Design the hand lever for a child's tricycle brake. Measure x out from the handlebar's axis and y along it, from the outer face of the lever's bracket towards the grip. The grip is 30 mm in diameter and starts at y = 18.

The bracket has a 6.6 mm slot, open outward from x = 16, with a floor at y = 4 that the lever rests on when released. The slot's sides end at y = 18 and, like the floor, at x = 69. An M5 pivot screw crosses the slot at x = 23, y = 11. The cable leaves through the floor at x = 60, parallel to the bar. It is 1.5 mm wire with a 7 mm barrel nipple, which must go in from the side.

Bringing the pads to the rim takes 6.3 mm of cable, and hard braking takes more. A child pulls with up to 90 N, so keep the blade within reach of small fingers. Used in rain. 10,000 a year.

The lever needs a thin root for the slot and a wide blade for fingers, which suits die casting in A380, parted along its middle with 2° draft. The root is 6 mm thick and the blade 14 mm wide.

The nipple's 7.2 mm hole is at x = 60, y = 11, level with the pivot and 37 mm from it, so 6.3 mm of cable takes about 10° of lever. The tip meets the grip at about 25°, or 15.5 mm of cable, which leaves about 9 mm for stretch and worn pads. A slot right through the root's thickness lets the wire in from the side and widens towards the floor, so that the wire can swing. The cable is hung with the lever pulled to the grip, where the hole and the slot stand clear of the bracket's sides. Straight walls would drag on the die, so the slot has the 2° draft too, which opens it by 0.1 mm a side at the root's faces.

The blade curves in to about x = 51 at y = 62, then out to x = 56 at its tip, y = 94. The tip's far face is about 75 mm from the far side of the grip, which should be tried with small hands. Square edges would dig into a child's fingers, so the blade's are rounded to 1.5 mm, round the tip as well. With 90 N at the tip, the blade sees about 55 MPa, where square edges would give 50. That is well under A380's yield strength of about 160 MPa.

The root's lower edge rests on the floor as the stop. The 5.1 mm pivot hole and the nipple hole are drilled. The nipple hole is 7.2 mm, because 7 mm would leave a 7 mm nipple no play to slip in and turn.

The part in FreeCAD (millimetres):

```python
"""Brake lever."""

import math

import FreeCAD as App
import Part
from FreeCAD import Vector

FLOOR_T = 4
LEVER_PIVOT, CABLE_X, LEVER_T, LEVER_W = (23, 11), 60, 6, 14
BLADE_KNEE = (50, 62)
BLADE_TIP = (56, 94)


def rounded(corners, inset, z):
    """A wire at height z with counterclockwise corners (x, y, radius), its sides moved inwards by inset."""
    points = [Vector(x, y, z) for x, y, r in corners]
    bends = []
    for i, (x, y, r) in enumerate(corners):
        point = points[i]
        u = (point - points[i - 1]).normalize()
        v = (points[(i + 1) % len(points)] - point).normalize()
        u_in, v_in = Vector(-u.y, u.x, 0), Vector(-v.y, v.x, 0)
        corner = point + (u_in + v_in) * (inset / (1 + u.dot(v)))
        if not r:
            bends.append([corner])
            continue
        turn = u.cross(v).z
        side = 1 if turn > 0 else -1
        radius = r - side * inset
        length = radius * abs(turn) / (1 + u.dot(v))
        start, end = corner - u * length, corner + v * length
        center = start + u_in * (side * radius)
        middle = center + (corner - center).normalize() * radius
        bends.append([start, middle, end])

    edges = []
    for i, bend in enumerate(bends):
        if len(bend) == 3:
            edges.append(Part.Arc(*bend).toShape())
        edges.append(Part.LineSegment(bend[-1], bends[(i + 1) % len(bends)][0]).toShape())
    return Part.Wire(edges)


def drafted(corners, half, draft):
    """A body that narrows both ways from its parting at z = 0, or widens if the draft is negative."""
    inset = half * math.tan(math.radians(draft))
    sections = [rounded(corners, inset, -half), rounded(corners, 0, 0), rounded(corners, inset, half)]
    return Part.makeLoft(sections, True, True)


def lever_casting():
    (px, py), b, c, half = LEVER_PIVOT, BLADE_KNEE, BLADE_TIP, 2.6
    hub = drafted(
        [
            (px - 6, py - 5.5, 5),
            (CABLE_X + 8.5, FLOOR_T, 4),
            (CABLE_X + 6, py + 9, 0),
            (CABLE_X - 4.5, 42, 0),
            (CABLE_X - 8, 42, 0),
            (CABLE_X - 14, py + 11, 10),
            (px - 6, py + 5.5, 5),
        ],
        LEVER_T / 2,
        2,
    )
    blade = drafted(
        [
            (CABLE_X - 7.5, 22, 2),
            (CABLE_X + 0.5, 22, 2),
            (b[0] + half, b[1], 80),
            (c[0] + half + 1, c[1], 2.5),
            (c[0] - half - 1, c[1] + 2, 2.5),
            (b[0] - half, b[1], 85),
        ],
        LEVER_W / 2,
        2,
    )
    rims = [e for e in blade.Edges if abs(abs(e.CenterOfMass.z) - LEVER_W / 2) < 1e-4]
    blade = blade.makeFillet(1.5, rims)  # for a child's fingers
    # the wire goes in from the side and swings here; the round corners lie in the nipple's hole and below the root
    slot = drafted(
        [
            (CABLE_X + 1, py, 0.5),
            (CABLE_X - 1, py, 0.5),
            (CABLE_X - 6, 0, 0.5),
            (CABLE_X + 1, 0, 0.5),
        ],
        LEVER_T,
        -2,
    )
    return hub.fuse(blade).cut(slot)


def hole(x, y, diameter):
    return Part.makeCylinder(diameter / 2, LEVER_W, Vector(x, y, -LEVER_W / 2))


lever = lever_casting()
lever = lever.cut(hole(*LEVER_PIVOT, 5.1))
lever = lever.cut(hole(CABLE_X, LEVER_PIVOT[1], 7.2))  # the cable's 7 mm barrel nipple slips in and turns

result = lever.removeSplitter()
Part.show(result)
```
